The right wall of a vacuum oven's casing comes off sideways for heater service, shows no screws on its face, and is earthed through the deck. In mm from its rear edge, bottom edge and outer face, it meets the rear panel, holed at 32, 220 and 408 up, 10 in; the deck's underside at 431 up, holed at 24 and 179, 22 in; the front panel's face at 384, with threads behind it at 20, 160, 242 and 412 up, 22 in; and the base's underside at 1 up, threaded at 72.5, 192.5 and 312.5, 22 in. It clears feet of 30 at 36.5 and 348.5, 30 in; hinges 20 x 64 at 76 and 356 up, 15 in; a deck arm 20 wide from 296 forward, 22 in; and insulation 37 in; the door, opened 180°, rests on its front 8 mm; it is wiped by hand, 400 a year.

A plain face that still comes off sideways means that every screw must sit in a flange. The panel is 1 mm DC01, laser-cut, folded on all four edges and powder coated; the folds stiffen the thin sheet, also at the front edge where the opened door comes to rest.

The front, top and bottom flanges are 30 mm wide and the rear one 20 mm, all short of the insulation at 37 mm. The front and bottom flanges have clearance holes, for the threads behind the front panel and in the base. The rear and top ones carry pressed-in nuts, as the rear panel and deck lie outside them.

What stands in the way gets an open notch, so that the panel slides past it: half-rounds of 32 mm at the feet, slots 66 mm high at the hinges, and one 22 mm wide for the deck's arm. The top flange is masked from the powder, and its two screws press bare steel on the deck as the earth contact.

CAD program (FreeCAD, mm):

```python
"""Right side panel.

The constants count x from the casing's back, 1 behind the panel's rear edge, y from the casing's middle,
240 inside the panel's outer face, and z from the bench, 20 below the panel's bottom edge.
The solid has its origin in the middle of its outer face, with x forward, y up and z inward.
"""

import math

import FreeCAD as App
import Part
from FreeCAD import Vector

WIDTH = 480
SKIN = 1
SHEET = 1.5
REAR, FRONT = SKIN, 386  # x of the side panels' edges
FOOT_H, SEAM = 20, 451  # z of the casing's underside, and of the seam under the control housing
SIDE_Y = WIDTH / 2
CASE_X = (REAR + FRONT) / 2
CASE_Z = (FOOT_H + SEAM) / 2
REAR_LIP, TOP_LIP, FRONT_LIP, SOLE_LIP = 20, 30, 30, 30  # flanges of a side panel
DECK_Z = SEAM + SHEET
WALL_FACE = FRONT - SKIN  # of the front panel
BEARER_L = 88
BEARER_W = 20
NOTCH_PLAY = 1  # the panel's flanges pass round the feet, the deck's arm (the bearer) and the hinges
FRONT_SCREW_Z, SOLE_SCREW_PITCH = (40, 180, 262, 432), 120
FOOT_D = 30
FOOT_PITCH = 312
FOOT_Y = 210
BACK_SCREW_Y = 230
LOWER_SCREW_Z = (52, 240, 428)
DECK_SCREW_X = (25, 180)
DECK_SCREW_Y = 218
DOOR_Z = 236
HINGE_Y, HINGE_PITCH = 225, 280
KNUCKLE_R = 10
HINGE_FOOT_H = 64
CLEAR = {3: 3.4, 4: 4.5, 5: 5.5, 6: 6.6, 8: 9}  # clearance holes
CLINCH = {3: (4.2, 6.3, 1.5), 4: (5.4, 7.9, 2), 5: (6.4, 8.7, 2), 6: (8.7, 11, 4)}  # clinch nuts: hole, body, height
X, Y, Z = Vector(1, 0, 0), Vector(0, 1, 0), Vector(0, 0, 1)
BOTH = (-1, 1)


def own(x, y, z):
    """A point in the product, as the panel has it: its outer face on z = 0, its y axis up."""
    return Vector(x - CASE_X, z - CASE_Z, SIDE_Y - y)


FOOT_AT = [own(CASE_X + i * FOOT_PITCH / 2, FOOT_Y, FOOT_H) for i in BOTH]
SIDE_BACK_SEATS = [own(0, BACK_SCREW_Y, z) for z in LOWER_SCREW_Z]
SIDE_DECK_SEATS = [own(x, DECK_SCREW_Y, DECK_Z) for x in DECK_SCREW_X]
SIDE_FRONT_SEATS = [own(FRONT, DECK_SCREW_Y, z) for z in FRONT_SCREW_Z]
SIDE_SOLE_SEATS = [own(CASE_X + i * SOLE_SCREW_PITCH, DECK_SCREW_Y, FOOT_H) for i in (-1, 0, 1)]


def flange(span, high, t):
    """A flange folded up along the y axis, its outer face on x = 0."""
    def at(x, z):
        return Vector(x, -span / 2, z)

    def bend(r):
        c = r * math.sqrt(0.5)
        return Part.Arc(at(-2 * t, 2 * t - r), at(-2 * t + c, 2 * t - c), at(-2 * t + r, 2 * t)).toShape()

    section = Part.Wire([
        Part.makeLine(at(-3 * t, 0), at(-2 * t, 0)),
        bend(2 * t),
        Part.makeLine(at(0, 2 * t), at(0, high)),
        Part.makeLine(at(0, high), at(-t, high)),
        Part.makeLine(at(-t, high), at(-t, 2 * t)),
        bend(t),
        Part.makeLine(at(-2 * t, t), at(-3 * t, t)),
        Part.makeLine(at(-3 * t, t), at(-3 * t, 0)),
    ])
    return Part.Face(section).extrude(Vector(0, span, 0))


def tray(length, width, t, highs):
    """A sheet on z = 0 with flanges folded up at +x, +y, -x and -y, and a relief at each corner; sizes are outside."""
    x1, y1 = length / 2 - 2 * t, width / 2 - 2 * t
    middles = [Vector(length / 2, 0, 0), Vector(0, width / 2, 0), Vector(-length / 2, 0, 0), Vector(0, -width / 2, 0)]
    sheet = Part.makeBox(2 * x1, 2 * y1, t, Vector(-x1, -y1, 0))  # the brake leaves the corners open
    folds = []
    for k, full in enumerate((2 * y1, 2 * x1) * 2):
        fold = flange(full, highs[k], t)
        fold.Placement = App.Placement(middles[k], App.Rotation(Z, 90 * k))
        folds.append(fold)
    return sheet.multiFuse(folds).removeSplitter()


def drill(seat, axis, d):
    """A cutter for a round hole through the flange at seat."""
    return Part.makeCylinder(d / 2, 10, seat - axis * 5, axis)


def notch(centre, dx, dy, dz):
    """A cutter for a square notch, centred on a point."""
    return Part.makeBox(dx, dy, dz, centre - Vector(dx / 2, dy / 2, dz / 2))


highs = (FRONT_LIP, TOP_LIP, REAR_LIP, SOLE_LIP)
panel = tray(FRONT - REAR, SEAM - FOOT_H, SKIN, highs)

cutters = []
for seats, axis, d in ((SIDE_BACK_SEATS, X, CLINCH[4][0]), (SIDE_DECK_SEATS, Y, CLINCH[4][0]),
                       (SIDE_FRONT_SEATS, X, CLEAR[4]), (SIDE_SOLE_SEATS, Y, CLEAR[4]),
                       (FOOT_AT, Y, FOOT_D + 2 * NOTCH_PLAY)):
    cutters += [drill(seat, axis, d) for seat in seats]

cutters.append(notch(own(WALL_FACE - BEARER_L / 2, DECK_SCREW_Y, SEAM),
                     BEARER_L + 2 * NOTCH_PLAY, 4, BEARER_W + 2 * NOTCH_PLAY))

edge = SIDE_Y - FRONT_LIP
for s in BOTH:
    cutters.append(notch(own(FRONT, edge, DOOR_Z + s * HINGE_PITCH / 2),
                         4, HINGE_FOOT_H + 2 * NOTCH_PLAY, 2 * abs(HINGE_Y - edge) + 2 * KNUCKLE_R + NOTCH_PLAY))

for cutter in cutters:
    panel = panel.cut(cutter)

result = panel.removeSplitter()
Part.show(result)
```
